This body holds the motor and bearing of a direct-drive turntable on four lift rods. Datum: underside, on the spindle axis; height at most 57 mm, where a 198 mm lid closes it.

- Rods at (±75, ±75): shoulder at z = 7, 12 mm spigot 14 long, M6 x 40 screws from above.
- Bearing: 95 mm outside, standing at z = 20; eight M4 threads on 83 mm.
- Stator: 180 mm, z = 16 to 46; windings, to 168 mm across, reach z = 7 and 55.
- Rotor: sweeps radius 52 to 65 down to z = 12.
- Shaft nose: 9.93 mm, up from z = 2.5, sealing vacuum by its gap alone; the bearing's grease must see none.
- Below: vacuum flange, 62 mm, four M3 on 54 mm; read head at radius 58, at −120°; scale bar at (−50, −12), two M5; cable tie mount at (85.5, 31.1), one M4.
- Motor socket: x = 99, z = 48.5, 10 mm hole.

An emergency stop pulls 750 N sideways. 150 a year, clean air.

Bearing, stator and nose bore must share one axis, so all three are cut in one set-up. The body is milled from aluminium plate, which has no casting pores to leak vacuum, and nickel plated.

The stator stands on a ledge at z = 16 in a 180.06 mm bore, with a 172 mm well below it for the windings. The wall is 6 mm, and 10 mm round the top, where the lid is screwed on; a flat for the socket leaves 9 mm. A 100 mm boss inside the rotor's sweep carries the bearing in a seat 4 mm deep.

The 10 mm nose bore runs up to z = 19.5, so it overlaps the nose by 17 mm. Above it a recess opens to the room through a 3 mm vent: the gap draws room air, not air from the bearing.

Four lugs, 22 mm wide, rise from z = 7 to the full height and blend into the wall with 6 mm radii. In the stop each lug takes about 190 N through its rod's spigot and clamped shoulder.

CAD program (build123d, mm):

```python
"""Housing, finished. A stock above 0 leaves that much all round in the bearing seat for the boring head."""

from math import cos, hypot, radians, sin
from build123d import *

def polar(r, angle):
    return r * cos(radians(angle)), r * sin(radians(angle))


def bolt_circle(d, n, start=0):
    return [polar(d / 2, start + 360 * i / n) for i in range(n)]


def row(pitch, n):
    return [pitch * (i - (n - 1) / 2) for i in range(n)]


PITCH = {3: 0.5, 4: 0.7, 5: 0.8, 6: 1, 8: 1.25}
THREAD_DEPTH = {3: 8, 4: 10, 5: 12, 6: 14, 8: 14}
CLEAR = {3: 3.4, 4: 4.5, 5: 5.5, 6: 6.6}
COUNTERBORE = {4: (8, 4.4), 6: (11, 6)}
SINK = 2.24  # ISO 10642 head over thread diameter
GLUE_PLAY = 0.06
HEAD_L = 18
HEAD_W = 12
EAR_HOLES, HEAD_ROOM, HEAD_R = row(27, 2), 3, 2.5
BAR_X = -50
BAR_Y = -12
BAR_HOLES = row(12, 2)
DISC_TRACK = 58
DISC_HEAD_ANGLE = -120
POSTS = [(x, y) for y in row(150, 2) for x in row(150, 2)]
SPIGOT_D = 12
SPIGOT_L = 14
HOUSING_D = 192
HOUSING_H = 57
FLANGE_D = 200
FLANGE_Z = 40
LUG_D, LUG_Z, LUG_FILLET = 22, 7, 6
LID_HOLES = bolt_circle(190, 4, 22.5)
SOCKET_X = 99
SOCKET_Z = 48.5
SOCKET_HOLE = 10
SOCKET_HOLES = row(20, 2)
HOUSING_FLOOR, WELL_D = 6, 172
STATOR_D = 180
STATOR_Z = 16
BEARING_D = 95
BEARING_Z = 20
OUTER_HOLES = bolt_circle(83, 8)
BOSS_D, BOSS_H, BOSS_NOTCH, RECESS_D, RECESS_Z, VENT_AT = 100, BEARING_Z + 4, 17, 74, BEARING_Z - 0.5, polar(34, 112.5)
NOSE_BORE = 10
FEED_HOLES = bolt_circle(54, 4, 45)
DUCT_D = 3
UP = (Align.CENTER, Align.CENTER, Align.MIN)
DOWN = (Align.CENTER, Align.CENTER, Align.MAX)
FLIP = Rot(180, 0, 0)
TO_RIGHT = Rot(0, 90, 0)


def above(points, z):
    return [Pos(x, y, z) for x, y in points]


def below(points, z):
    return [Pos(x, y, z) * FLIP for x, y in points]


BAR_SCREWS = [(BAR_X + x, BAR_Y) for x in BAR_HOLES]
DISC_HEAD = Rot(0, 0, DISC_HEAD_ANGLE - 90) * Pos(0, DISC_TRACK)
DISC_HEAD_SCREWS = [tuple((DISC_HEAD * Pos(x, 0)).position)[:2] for x in EAR_HOLES]
HOUSING_PORT = Pos(polar(91, 20)) * Rot(0, 0, 140) * FLIP
SOCKET_PORT = Pos(SOCKET_X, 0, SOCKET_Z) * TO_RIGHT
SOCKET_PLACES = [SOCKET_PORT * Pos(0, y) for y in SOCKET_HOLES]


def disc(d, z0, z1, mode=Mode.ADD):
    with Locations((0, 0, z0)):
        Cylinder(d / 2, z1 - z0, align=UP, mode=mode)


def bore(d, z0, z1):
    disc(d, z0, z1, Mode.SUBTRACT)


def block(xs, ys, zs, mode=Mode.ADD):
    with Locations((sum(xs) / 2, sum(ys) / 2, sum(zs) / 2)):
        Box(*(abs(b - a) for a, b in (xs, ys, zs)), mode=mode)


def drilled(places, d, depth):
    with Locations(*places):
        Cylinder(d / 2, depth, align=DOWN, mode=Mode.SUBTRACT)


def tapped(places, m):
    drilled(places, m, THREAD_DEPTH[m])
    drilled(places, round(m - PITCH[m], 1), THREAD_DEPTH[m] + 3 * PITCH[m])


def counterbored(places, m, depth):
    drilled(places, CLEAR[m], depth)
    drilled(places, *COUNTERBORE[m])


def countersunk(places, m, depth):
    drilled(places, CLEAR[m], depth)
    with Locations(*places):
        Cone(0, SINK * m / 2, SINK * m / 2, align=DOWN, mode=Mode.SUBTRACT)


stock = 0

reach = hypot(*POSTS[0])
with BuildPart() as p:
    disc(HOUSING_D, 0, LUG_Z)
    for d, z0, z1 in ((HOUSING_D, LUG_Z, FLANGE_Z), (FLANGE_D, FLANGE_Z, HOUSING_H)):
        with BuildSketch(Plane.XY.offset(z0)):
            Circle(d / 2 + LUG_FILLET)
            for angle in (45, -45):
                SlotCenterToCenter(2 * reach, LUG_D + 2 * LUG_FILLET, rotation=angle)
            offset(amount=-LUG_FILLET)
        extrude(amount=z1 - z0)
    block((SOCKET_X, FLANGE_D), row(FLANGE_D, 2), (FLANGE_Z, HOUSING_H), Mode.SUBTRACT)
    bore(STATOR_D + GLUE_PLAY, STATOR_Z, HOUSING_H)
    bore(WELL_D, HOUSING_FLOOR, STATOR_Z)
    disc(BOSS_D, HOUSING_FLOOR, BOSS_H)
    bore(BEARING_D - 2 * stock, BEARING_Z, BOSS_H)
    bore(RECESS_D, RECESS_Z, BEARING_Z)
    bore(NOSE_BORE, 0, RECESS_Z)
    drilled([Pos(*VENT_AT, RECESS_Z)], DUCT_D, RECESS_Z)
    with BuildSketch(Plane.XY.offset(HOUSING_FLOOR)), Locations((BAR_X, BAR_Y)):
        SlotCenterToCenter(8, BOSS_NOTCH)
    extrude(amount=BOSS_H, mode=Mode.SUBTRACT)
    counterbored(below(OUTER_HOLES, 0), 4, BEARING_Z)
    with BuildSketch(), Locations(DISC_HEAD):
        RectangleRounded(HEAD_L + HEAD_ROOM, HEAD_W + HEAD_ROOM, HEAD_R)
    extrude(amount=HOUSING_FLOOR, mode=Mode.SUBTRACT)
    drilled(below(DISC_HEAD_SCREWS, 0), 3, HOUSING_FLOOR)
    drilled(below(POSTS, LUG_Z), SPIGOT_D, SPIGOT_L + 2)
    counterbored(above(POSTS, HOUSING_H), 6, HOUSING_H - LUG_Z)
    countersunk(above(BAR_SCREWS, HOUSING_FLOOR), 5, HOUSING_FLOOR)
    tapped(above(LID_HOLES, HOUSING_H) + below(FEED_HOLES, 0), 3)
    tapped([HOUSING_PORT], 4)
    drilled([SOCKET_PORT], SOCKET_HOLE, FLANGE_D - STATOR_D)
    drilled(SOCKET_PLACES, 3, FLANGE_D - STATOR_D)

result = p.part
```
